- Clamps the inner ring of a crossed roller bearing on the hub of a robot's wrist joint.
- Datum: z on the joint axis.
- Hub thread: M90 x 1, z = 63.8 to 68.
- Bearing: 90 x 106 x 8, outer face at z = 62. Its inner ring reaches 95.3 mm across; the outer ring stands still.
- A fixed ring of 102 mm bore surrounds the nut.
- The next casting, turning with the hub, begins at z = 68.5; a lip seal touches it at about z = 71.
- The tool's weight tilts the joint with up to 45 N m.
- It must be tightened from outside, before the surrounding ring goes on.
- Grease inside; 400 a year.

Only 6.5 mm lies between the bearing and the next casting, so the nut is a flat ring 6 mm thick. It is turned from C45 tube and threaded M90 x 1.

A step 95 mm across and 0.5 mm high bears on the inner ring alone. The rest of the nut stands clear of the fixed outer ring. The rim is 100 mm across, which leaves 1 mm to the surrounding ring.

There is no room for flats, so four radial holes, 3 mm across and 2.5 mm deep, take a hook spanner with a round pin just under 3 mm thick. The stock spanner for a 100 mm rim has a pin of about 8 mm, too thick for this nut, so one is made for it. The holes are centred at z = 65.25 and reach z = 66.75, well short of the seal's lip on the next casting. Threadlocker keeps the nut from working loose.

CAD program (CadQuery, mm):

```python
"""Swivel nut."""

import math
import cadquery as cq

KNUCKLE_END = 62  # the bearing's outer face
HUB_NUT_M, HUB_NUT_D, HUB_NUT_THICK = 90, 100, 6  # clamps the inner ring of the joint's bearing
HOLE_D, HOLE_DEPTH, HOLE_POINT = 3, 2.5, 118

top = KNUCKLE_END + HUB_NUT_THICK
SWIVEL_NUT = [
    (HUB_NUT_M / 2, KNUCKLE_END),
    (47.5, KNUCKLE_END),
    (47.5, KNUCKLE_END + 0.5),
    (HUB_NUT_D / 2, KNUCKLE_END + 0.5),
    (HUB_NUT_D / 2, top),
    (HUB_NUT_M / 2, top),
]

nut = (
    cq.Workplane("XZ")
    .polyline(SWIVEL_NUT)
    .close()
    .revolve(360, (0, 0), (0, 1))
    .edges("%CIRCLE")
    .edges(cq.selectors.RadiusNthSelector(-1))
    .chamfer(0.3)
)

# spanner holes, drilled towards the z axis
mouth, r = HUB_NUT_D / 2, HOLE_D / 2
bottom = mouth - HOLE_DEPTH
tip = bottom - r / math.tan(math.radians(HOLE_POINT / 2))
drill = (
    cq.Workplane("XY", origin=(0, 0, top - 2.75))
    .polyline([(mouth, 0), (mouth, r), (bottom, r), (tip, 0)])
    .close()
    .revolve(360, (0, 0), (1, 0))
)
for a in range(45, 360, 90):
    nut = nut.cut(drill.rotate((0, 0, 0), (0, 0, 1), a))

result = nut
```
